Design the front half of the left upper arm's cover. Datum: the centre of the shoulder; x outward, y back, z up.

- The back half meets it at y = 6.
- An elbow cover, 91 × 94 in section, starts at z = −140 and turns under it.
- Inside, the arm's frame is a tube 84 across. At the shoulder the frame reaches forward to y = −47.
- The frame offers two M3 threads on a flat at x = 41, at y = 0, z = −51 and −65.
- The shoulder's bracket stays with the body while the arm swings from 10 degrees inward to 150 outward. Its neck is 40 wide, centred on y = 0, and reaches 23 below the axis and up to 51 above it. It carries a drum 80 across, which lies round the axis of this swing from y = −34 to 31.

The cover has to come off with the arm in place. Loads are knocks only. 300 a year.

Because the cover must come off forward, it also leaves its mould that way: ABS, 2.2 mm thick, drawn toward −y, with sides that lean in by 0.75 degrees from the seam.

At the shoulder the front wall lies at y = −52, which leaves 2.8 mm in front of the frame. The top closes in a round cap. The lower end stops at z = −139 with the elbow cover's section, so 1 mm separates the two as they turn.

The bracket's neck swings through a slot that starts at y = −21.5, 1.5 mm in front of it, and runs from z = −36.5 up over the top. In front of the slot the inside is bored to 82 as far as y = −35, which clears the bracket's drum by 1 mm and thins the wall to about 1.4 mm at the bore's front edge. At the seam the edge stops 0.3 mm short of y = 6, half of the gap between the halves.

Both screws go in from the outer side. Lugs behind them run along the draw and rest on the frame's flat. Solid lug and wall together would be up to 4.9 mm thick, over twice the wall alone, and the outside would sink there as it cools. So each screw lies in a groove about 10 mm wide, which leaves 2.6 mm of lug as its floor and runs out of the side at about y = −24. Webs 1.3 mm thick join this floor to the wall. The grooves stay in sight, but they open along the draw and need no side core. The screw holes lie across the draw and need one.

The part in build123d (millimetres):

```python
"""Arm front cover left."""

import math
from bisect import bisect
from functools import cache
from itertools import accumulate
from build123d import *

WALL = 2.2
SEAM = 0.6
SEAT_ANGLE = 0.55
DRAFT, SEAT_DRAFT = (math.tan(math.radians(angle)) for angle in (0.75, SEAT_ANGLE))  # of the moulded covers, and of their faces that lie on something
TORSO_SEAM, ARM_SEAM, THIGH_SEAM, FOREARM_SEAM = 0, 6, 0, -2  # y at which their halves part


def centred(rows):
    return [(z, -half, half, *rest) for z, half, *rest in rows]


def parted(rows, seam):
    """The rows with their widest line on the seam."""
    return [(*row, seam) for row in rows]


HEAD_ROWS = centred([(1460, 43, -74, 32, 2.8), (1465, 49, -81, 39, 2.8), (1473, 56, -88, 49, 2.8), (1488, 64, -94, 60, 2.7), (1515, 72, -98, 74, 2.6),
                     (1555, 80, -101, 90, 2.6), (1595, 83, -102, 98, 2.6), (1630, 81, -99, 97, 2.6), (1700, 79, -96, 95, 2.6)])
HEAD_ENDS = dict(end=(60, "crown"), step=7)
TORSO_ROWS = centred([(1013, 121, -95, 100, 3), (1040, 124, -100, 105, 3), (1100, 126, -107, 112, 3), (1170, 134, -113, 117, 3),
                      (1246, 148, -113, 118, 3), (1310, 147, -104, 112, 3), (1358, 146, -88, 98, 3), (1380, 140, -80, 86, 2.9),
                      (1400, 108, -72, 74, 2.5), (1421, 66, -62, 64, 2.1)])
DECK_ROWS = centred([(1358, 146, -87, 98, 3), (1391, 125, -85, 80, 2.3), (1424, 61, -61, 61, 2)])
NECK_ROWS = centred([(1420, 52, -50, 50, 2.1), (1428, 49, -43, 43, 2.3), (1438, 42, -33, 33, 2.8), (1452, 37, -28, 28, 3.4), (1473, 35, -26, 26, 3.8)])
PELVIS_ROWS = centred([(870, 60, -70, 62, 3), (905, 76, -82, 74, 3), (940, 90, -89, 85, 3), (980, 110, -93, 95, 3), (1012, 120, -95, 100, 3)])
HIP_ROWS = centred([(71, 48, -56, 57.5, 2.3), (82, 53, -56.5, 57.5, 2.15), (96.4, 56.5, -57, 57.5, 2.05)])  # above the pitch axis
ARM_ROWS = centred([(-139, 45.5, -47, 47, 2.2), (-95, 46, -50, 50, 2.4), (-50, 46, -52, 52, 3), (-15, 47.5, -52, 52, 3.4), (48, 48, -52, 52, 3.4)])
ARM_ENDS = dict(end=(48, "cap"))
ELBOW_ROWS = centred([(-203, 44, -42, 42, 2.35), (-175, 44.7, -44.2, 44.2, 2.3), (-140, 45.5, -47, 47, 2.2)])
CUFF_ROWS = centred([(-99.5, 39, -39, 39, 2.2), (-75, 42, -41, 41, 2.3), (-40, 46, -42, 42, 2.5)])
FOREARM_ROWS = centred([(-250, 30, -33, 24, 3.2), (-215, 32, -36, 28, 3.2), (-165, 35, -38, 34, 3), (-125, 37.5, -39, 38, 2.6), (-100.5, 39, -39, 39, 2.2)])
PALM_ROWS = [(-109, -15, 18, -47, 47, 6), (-82, -22, 19, -47, 47, 5.5), (-48, -24, 19, -43, 41, 4.5), (-16, -20, 18, -33, 26, 4)]
THIGH_ROWS = [(-343, -38, 39, -48, 36, 4), (-315, -39, 43, -53, 40, 4), (-270, -41, 50, -57, 47, 4), (-200, -46, 60, -62, 54, 4), (-128, -54, 68, -70, 66, 4),
              (-90, -74, 71, -75, 73, 4), (-50, -90, 72, -77, 76, 4), (-10, -93, 72, -76, 76, 4), (24, -93, 72, -70, 70, 4)]
SHIN_ROWS = centred([(-326, 24.5, -24, 24, 3, 0), (-290, 29, -30, 29, 3, 0), (-240, 36.5, -43, 41, 3.4, 6), (-206, 40.5, -53, 53, 3.8, 10), (-168, 40.4, -57, 57, 3.8, 10),
                     (-90, 40, -57, 57, 3.8, 10), (-55, 38.5, -54, 48, 3.8, 10), (-30, 32, -49, 34, 3.4, -3), (-10, 17, -45, 14, 3.2), (8, 12.5, -42, 2, 3.2), (36, 12, -36, 0, 3.2)])
SHOE_ROWS = [(y, -half, half, -20, top, n, 3) for y, half, top, n in
             [(-180, 47, 40, 2.8), (-110, 48, 45, 2.7), (-70, 45, 58, 2.5), (-35, 42, 72, 2.6), (0, 42, 76, 3), (25, 42, 76, 3.4), (78, 41, 74, 3.6)]]
SHOE_ENDS = dict(start=(50, "cap"), end=(36, "cap"), splay=1)
UPRIGHT = Plane(origin=(0, 0, 0), x_dir=(0, 0, 1), z_dir=(0, 1, 0))
LENGTHWISE = Plane(origin=(0, 0, 0), x_dir=(0, 1, 0), z_dir=(0, 0, 1))


def skin_section(x, y0, y1, z0, z1, n, mid, draft=0.0, tilt=0.0):
    """A superellipse across X at x: n is 2 for an ellipse and 6 for nearly a rectangle. Both halves lean in from mid by the draft, and it tilts about mid by so many degrees."""
    y, half, edges = (y0 + y1) / 2, (y1 - y0) / 2, []
    for high in (z1 - mid, z0 - mid):
        turns, lean = [k * math.pi / 200 for k in range(201)], draft * abs(high)
        rise = [abs(math.sin(t)) ** (2 / n) if 0 < k < 200 else 0 for k, t in enumerate(turns)]
        fine = [Vector(x, y + (half - lean * r) * math.copysign(abs(math.cos(t)) ** (2 / n), math.cos(t)), mid + high * r) for t, r in zip(turns, rise)]
        run = [0, *accumulate((b - a).length for a, b in zip(fine, fine[1:]))]
        spots = [(bisect(run, s := run[-1] * k / 12) - 1, s) for k in range(1, 12)]
        points = [fine[0], *(fine[i] + (fine[i + 1] - fine[i]) * ((s - run[i]) / (run[i + 1] - run[i])) for i, s in spots), fine[-1]]
        ways = [Vector(0, -lean, way * high).normalized() * (run[-1] / 12) for way in (1, -1)]
        edges.append(Edge.make_spline(points, ways, parameters=list(range(13)), scale=False))
    return Wire(edges).rotate(Axis((x, 0, mid), (0, 1, 0)), tilt) if tilt else Wire(edges)


def rounded(row, depth, how):
    """Rows that close an end over depth: a full "crown", or a "cap" that is round seen one way and full the other."""
    x, y0, y1, z0, z1, n, mid = row
    y, out = (y0 + y1) / 2, []
    for f in (0.12, 0.2, 0.3, 0.4, 0.5, 0.6, 0.7, 0.8, 0.87, 0.93, 0.97, 0.99, 1):
        rise = math.sqrt(1 - f * f)
        full = lambda power: (1 - rise ** power) ** (1 / power)
        fy, fz = {"crown": (full(2.4), full(2.2)), "cap": (f, full(n))}[how]
        out.append((x + depth * (1 - rise), y + (y0 - y) * fy, y + (y1 - y) * fy, mid + (z0 - mid) * fz, mid + (z1 - mid) * fz, n, mid))
    return out


def even(rows, step):
    """Rows at even steps, on curves that pass through the given ones and never overshoot them."""
    steps = [math.hypot(b[0] - a[0], max(abs(v - u) for u, v in zip(a[1:5], b[1:5]))) for a, b in zip(rows, rows[1:])]
    rates = [[(v - u) / h for u, v in zip(a, b)] for a, b, h in zip(rows, rows[1:], steps)]
    slopes = [rates[0], *([2 * p * q / (p + q) if p * q > 0 else 0 for p, q in zip(a, b)] for a, b in zip(rates, rates[1:])), rates[-1]]
    out, count = [], min(max(round(sum(steps) / step), 8), 48)
    for i in range(count):
        s, k = i * sum(steps) / (count - 1), 0
        while k < len(steps) - 1 and s > steps[k]:
            s, k = s - steps[k], k + 1
        t, h = s / steps[k], steps[k]
        out.append([(1 + 2 * t) * (1 - t) ** 2 * a + t * (1 - t) ** 2 * h * p + t * t * (3 - 2 * t) * b + t * t * (t - 1) * h * q
                    for a, b, p, q in zip(rows[k], rows[k + 1], slopes[k], slopes[k + 1])])
    return out


def skin(rows, wall=0.0, start=None, end=None, at=UPRIGHT, step=13, draft=0.0, creased=False, splay=0.0):
    """The smooth solid through rows; with a wall, the room inside it, which runs 1 past an open end. A creased one runs straight from row to row.

    splay: degrees by which both its ends lean in.
    """
    rows = [(*r[:6], r[6] if len(r) > 6 else (r[3] + r[4]) / 2) for r in rows]
    if wall:
        near = [(rows[max(k - 1, 0)], rows[min(k + 1, len(rows) - 1)]) for k in range(len(rows))]
        rows = [(r[0], *(r[i] + wall * math.hypot(1, (b[i] - a[i]) / (b[0] - a[0])) * (1 if i % 2 else -1) for i in range(1, 5)), *r[5:]) for r, (a, b) in zip(rows, near)]
    for way, how in ((1, start), (-1, end)):
        first, rest = (rows[0], rows[1:]) if way > 0 else (rows[-1], rows[-2::-1])
        first = (first[0] + way * (wall if how else -bool(wall)), *first[1:])
        rows = ((rounded(first, way * max(how[0] - wall, 1), how[1]) if how else [first]) + rest)[::way]
    tilt = lambda x: splay * (rows[0][0] + rows[-1][0] - 2 * x) / (rows[-1][0] - rows[0][0])
    return Solid.make_loft([at * skin_section(*r, draft, tilt(r[0])) for r in (rows if creased else even(rows, step))], creased)


CLEAR = {2: 2.4, 2.5: 2.9, 3: 3.4, 4: 4.5, 5: 5.5, 6: 6.6, 8: 9}  # ISO 273, medium
WAYS = {"+x": (1, 0, 0), "-x": (-1, 0, 0), "+y": (0, 1, 0), "-y": (0, -1, 0), "+z": (0, 0, 1), "-z": (0, 0, -1)}
FAR = 500
RIB = 1.3
SCREW_WELL = 6.5
SCREW_FLOOR = 2.5
LUG_TIP = 5
LUG_SEAT = 3.5
LUG_HEIGHT = 90
CUT = Mode.SUBTRACT


def symmetric(half):
    """A whole outline from its right half, given from the bottom up."""
    return [*half, *((-p[0], *p[1:]) for p in half[::-1])]


def disc(d, at=(0, 0)):
    with BuildSketch() as sketch:
        with Locations(at):
            Circle(d / 2)
    return sketch.sketch


def outline(points):
    """A polygon; a third number rounds that corner."""
    with BuildSketch() as sketch:
        corners = [p[:2] for p in points]
        turn = sum(a[0] * b[1] - a[1] * b[0] for a, b in zip(corners, corners[1:] + corners[:1]))
        Polygon(*(corners if turn > 0 else corners[::-1]), align=None)
        for p in points:
            if len(p) > 2 and p[2]:
                fillet(sketch.vertices().sort_by_distance((*p[:2], 0))[0], p[2])
    return sketch.sketch


def oblong(u0, u1, v0, v1, r=0):
    return outline([(u0, v0, r), (u1, v0, r), (u1, v1, r), (u0, v1, r)])


def station(axis, at):
    """The sketch plane square to an axis; its coordinates are (y, z), (x, z) or (x, y)."""
    return {"x": Plane.YZ.offset(at), "y": Plane.XZ.offset(-at), "z": Plane.XY.offset(at)}[axis]


def pad(axis, start, stop, sketch, mode=Mode.ADD):
    """Extrudes a sketch along an axis from start to stop."""
    return extrude(station(axis, start) * sketch, amount=abs(stop - start), dir=WAYS["-+"[stop > start] + axis], mode=mode, clean=mode == Mode.ADD)


def pocket(axis, start, stop, sketch):
    pad(axis, start, stop, sketch, CUT)


def facing(origin, way, across=None):
    """A place whose z points that way."""
    return Plane(origin, x_dir=WAYS[across or ("+y" if "x" in way else "+x")], z_dir=WAYS[way]).location


def spots(way, at, points):
    """Places on the face that looks that way, at the coordinates of its sketch plane."""
    return [facing(station(way[1], at).from_local_coords(p), way) for p in points]


def peg(place, d, start, stop, way=1):
    """A round along the place's z that is d across at start, and grows by so many times the draft."""
    return place * Pos(0, 0, start) * Solid.make_cone(d / 2, d / 2 + way * DRAFT * (stop - start), stop - start)


def screw_way(place, length):
    """The room that a cover's screw and its driver take."""
    return peg(place, SCREW_WELL, SCREW_FLOOR, length).fuse(place * Pos(0, 0, -0.5) * Solid.make_cylinder(CLEAR[3] / 2, SCREW_FLOOR + 1))


def screw_ways(places, length=120):
    for place in places:
        add(screw_way(place, length), mode=CUT)


def wells(places, length, core):
    """Moulded screw wells along the pull, from the wall of a cover down to the frame."""
    for place in places:
        add(core.intersect(peg(place, SCREW_WELL + 2 * RIB, 0, length)).solids())
    screw_ways(places)


def lugs(places, pull, length, core, hollow=True):
    """For screws across the pull: channels, or solid bars if not hollow, that lie on the edge of the frame with their backs, stand on the side wall with their webs, and run along the pull into the cover."""
    def channel(along):
        grow, back = DRAFT * (along + LUG_TIP), SEAT_DRAFT * (LUG_SEAT - along)
        inner, outer = SCREW_WELL / 2 + 1.5 - grow, SCREW_WELL / 2 + 1.5 + RIB + grow
        return outline(symmetric([(outer, back), (outer, LUG_HEIGHT), *[(inner, LUG_HEIGHT), (inner, SCREW_FLOOR + 0.1 + SEAT_DRAFT * along)] * hollow])).face().outer_wire()
    for place in places:
        across = Plane(place.position, x_dir=Plane(place).z_dir.cross(Vector(WAYS[pull])), z_dir=WAYS[pull])
        add(core.intersect(Solid.make_loft([across.offset(along) * channel(along) for along in (-LUG_TIP, length)], True)).solids())
    screw_ways(places)


def grooves(places, pull, length):
    """Cut into the outside over solid lugs, which leaves these about as thick as the wall. They run out along the pull."""
    def gap(along):
        half, floor = SCREW_WELL / 2 + 1.5 + DRAFT * (along + LUG_SEAT), SCREW_FLOOR + 0.1 - SEAT_DRAFT * along
        return oblong(-half, half, floor, LUG_HEIGHT).face().outer_wire()
    for place in places:
        across = Plane(place.position, x_dir=Plane(place).z_dir.cross(Vector(WAYS[pull])), z_dir=WAYS[pull])
        add(Solid.make_loft([across.offset(along) * gap(along) for along in (-LUG_SEAT, length)], True), mode=CUT)


@cache
def shell(name, wall=WALL):
    """The skin of that name, hollowed."""
    with BuildPart() as hollow:
        add(solid_skin(name, 0))
        add(solid_skin(name, wall), mode=CUT)
    return hollow.part


@cache
def solid_skin(name, wall=WALL / 2):
    if name == "skull":  # the head's left half, whose crown and back fall away from the middle by the draft
        return solid_skin("head", wall).transform_geometry(Matrix([[1, 0, 0, 0], [-SEAT_DRAFT, 1, 0, 0], [-SEAT_DRAFT, 0, 1, 0]]))
    halved = dict(draft=DRAFT)
    rows, ends = {
        "head": (HEAD_ROWS, HEAD_ENDS), "neck": (NECK_ROWS, dict(step=5, **halved)), "deck": (parted(DECK_ROWS, TORSO_SEAM), dict(creased=True)),
        "torso": (parted(TORSO_ROWS, TORSO_SEAM), halved), "pelvis": (parted(PELVIS_ROWS, TORSO_SEAM), halved),
        "arm": (parted(ARM_ROWS, ARM_SEAM), ARM_ENDS | halved), "elbow": (ELBOW_ROWS, {}), "cuff": (CUFF_ROWS, {}), "forearm": (parted(FOREARM_ROWS, FOREARM_SEAM), halved),
        "palm": (PALM_ROWS, {}), "hip": (HIP_ROWS, {}), "thigh": (parted(THIGH_ROWS, THIGH_SEAM), halved), "shin": (SHIN_ROWS, halved), "shoe": (SHOE_ROWS, dict(at=LENGTHWISE, **SHOE_ENDS, **halved)),
    }[name]
    return skin(rows, wall, **ends)


SMALL_WALL = 5
SLEEVE_D = 80
ROLL_FACE, CRADLE_BACK = -29, 31
ARM_FLAT = 41
ARM_FRONT_POSTS = spots("+x", ARM_FLAT, [(0, -51), (0, -65)])


def cradle_slot():
    """The neck of the shoulder's bracket swings in it. What lies behind the seam is for the back half."""
    return oblong(-21.5, CRADLE_BACK + 10, -36.5, FAR, 8)


def arm_half(way, screws):
    with BuildPart() as cover:
        add(shell("arm"))
        pocket("x", -FAR, FAR, oblong(ARM_SEAM + way * SEAM / 2, -way * FAR, -FAR, FAR))
        pocket("x", -FAR, FAR, cradle_slot())
        pocket("y", ROLL_FACE - SMALL_WALL - 1, 0, disc(SLEEVE_D + 2))
        if way < 0:
            lugs(screws, "-y", 50, solid_skin("arm"), hollow=False)
            grooves(screws, "-y", 50)
        else:
            wells(screws, 20, solid_skin("arm"))
    return cover.part


@cache
def make_arm_front():
    return arm_half(-1, ARM_FRONT_POSTS)


result = make_arm_front()
```
